A servo motor's power socket stands on a small hollow base on top of its housing. Datum: the socket's axis and the housing's flat top; y to the rear.
- Socket: flange 38 square, its underside at 22.5; behind it a 24 mm round back reaching 5 down and solder cups 2.5 more.
- Four M3 screws, 29.4 apart each way, pass from the socket through the base into the housing. It is tapped right through, so they are set with thread sealant to keep water out of the motor.
- Leads: five rise through an opening 20 x 13 centred at y = 11.2; each needs a loop of 5.6 mm radius. An earth screw with an 8 mm terminal at y = -20 must be covered.
- Seals: gaskets 1.0 thick and 35.6 wide at both ends, to be squeezed by a quarter. IP65.
- Socket and base must be earthed through the housing.
- 12,000 a year.

A hollow box with posts and sloping walls, wanted by the thousand, is a die casting; A380 does it with walls of about 3 mm. At the top it matches the 38 mm socket. At the base it runs forward to y = -29 to cover the earth screw, so the front slopes.

The room inside is a channel 22 wide with a bay on each side, 31 across in all, between four solid posts for the screws. The lead loops lie there. The hole at the top is 26, to take the socket's back.

Both ends are milled flat, then a bed 35.9 wide and 0.75 deep is cut in each. A 1.0 gasket in it is squeezed by a quarter, and then the metal rails left on both sides touch and stop it. Masked from paint, as the housing must be beneath them, the same rails earth the socket to the base and the base to the housing, so no bonding wire is needed. The screw holes are 3.4.

The part in CadQuery (millimetres):

```python
"""Pedestal."""

import cadquery as cq

FRAME = 130
STOCK = 0.5  # on faces that are machined
CAST_R = 0.6  # in the inside corners of castings
CLEARANCE = {2.5: 2.7, 3: 3.4, 4: 4.5, 5: 5.5}
SHELL_FLANGE = (38, 3)
SHELL_HOLES = 29.4
GASKET_GAP = 0.75  # squeezed by a quarter
GASKET_W = 35.6
PEDESTAL_H = 22.5
GASKET_BED = GASKET_W + 0.3  # beside it two rails, left bare of paint, bear on housing and receptacle: they earth both and stop the squeeze
PEDESTAL_FRONT = 29
PEDESTAL_FOOT = 2.4
PEDESTAL_R = 2
PEDESTAL_WALL = 3
PEDESTAL_CHANNEL = 22
PEDESTAL_ROOM_D = 31
SHELL_HOLE = 26
SHELL_SCREWS = [(x * SHELL_HOLES / 2, y * SHELL_HOLES / 2) for x, y in ((-1, -1), (1, -1), (1, 1), (-1, 1))]


def outline(points, radius, z):
    """A level face through corners (x, y), all rounded to the radius."""
    sketch = cq.Sketch().polygon(points + points[:1]).vertices().fillet(radius).reset()
    return sketch.moved(cq.Location(cq.Vector(0, 0, z)))


def pedestal_plan(front, grow, z):
    """A level section of the outside: the receptacle's square, drawn out to the front."""
    half = SHELL_FLANGE[0] / 2 + grow
    return outline([(-half, -front), (half, -front), (half, half), (-half, half)], PEDESTAL_R, z)


def pedestal_opening(front, grow, z):
    """A level section of the room inside: a channel with a bay on each side, between the four screw posts."""
    a, b, c = PEDESTAL_CHANNEL / 2 + grow, PEDESTAL_ROOM_D / 2 + grow, SHELL_FLANGE[0] / 2 - PEDESTAL_WALL + grow
    side = [(a, -front), (a, -a), (b, -a), (b, a), (a, a), (a, c)]
    return outline(side + [(-x, y) for x, y in reversed(side)], 1.5, z)


def pedestal_skin():
    return (
        cq.Workplane("XY")
        .placeSketch(
            pedestal_plan(PEDESTAL_FRONT, 0.5, -STOCK),
            pedestal_plan(PEDESTAL_FRONT - 0.15, 0.4, PEDESTAL_FOOT),
            pedestal_plan(SHELL_FLANGE[0] / 2, 0, PEDESTAL_H + STOCK),
        )
        .loft(ruled=True)
    )


def pedestal_casting():
    half, top, ceiling = SHELL_FLANGE[0] / 2, PEDESTAL_H + STOCK, PEDESTAL_H - GASKET_GAP - PEDESTAL_WALL
    room = (
        cq.Workplane("XY")
        .placeSketch(
            pedestal_opening(PEDESTAL_FRONT - PEDESTAL_WALL, 0.2, -STOCK),
            pedestal_opening(half - 1.5, -0.6, ceiling),
        )
        .loft(ruled=True)
        .faces(">Z")
        .edges()
        .fillet(CAST_R)
    )
    hole = cq.Solid.makeCone(SHELL_HOLE / 2 + 0.3, SHELL_HOLE / 2, top - ceiling, pnt=cq.Vector(0, 0, ceiling))
    return pedestal_skin().cut(room).cut(cq.Workplane(obj=hole))


gasket_beds = (
    cq.Workplane("XY")
    .box(GASKET_BED, FRAME, 2 * GASKET_GAP)
    .union(cq.Workplane("XY", origin=(0, 0, PEDESTAL_H)).box(GASKET_BED, FRAME, 2 * GASKET_GAP))
)
screw_holes = (
    cq.Workplane("XY", origin=(0, 0, -1))
    .pushPoints(SHELL_SCREWS)
    .circle(CLEARANCE[3] / 2)
    .extrude(PEDESTAL_H + 2)
)

result = (
    pedestal_casting()
    .intersect(cq.Workplane("XY").box(FRAME, FRAME, PEDESTAL_H, centered=(True, True, False)))
    .cut(gasket_beds)
    .cut(screw_holes)
)
```
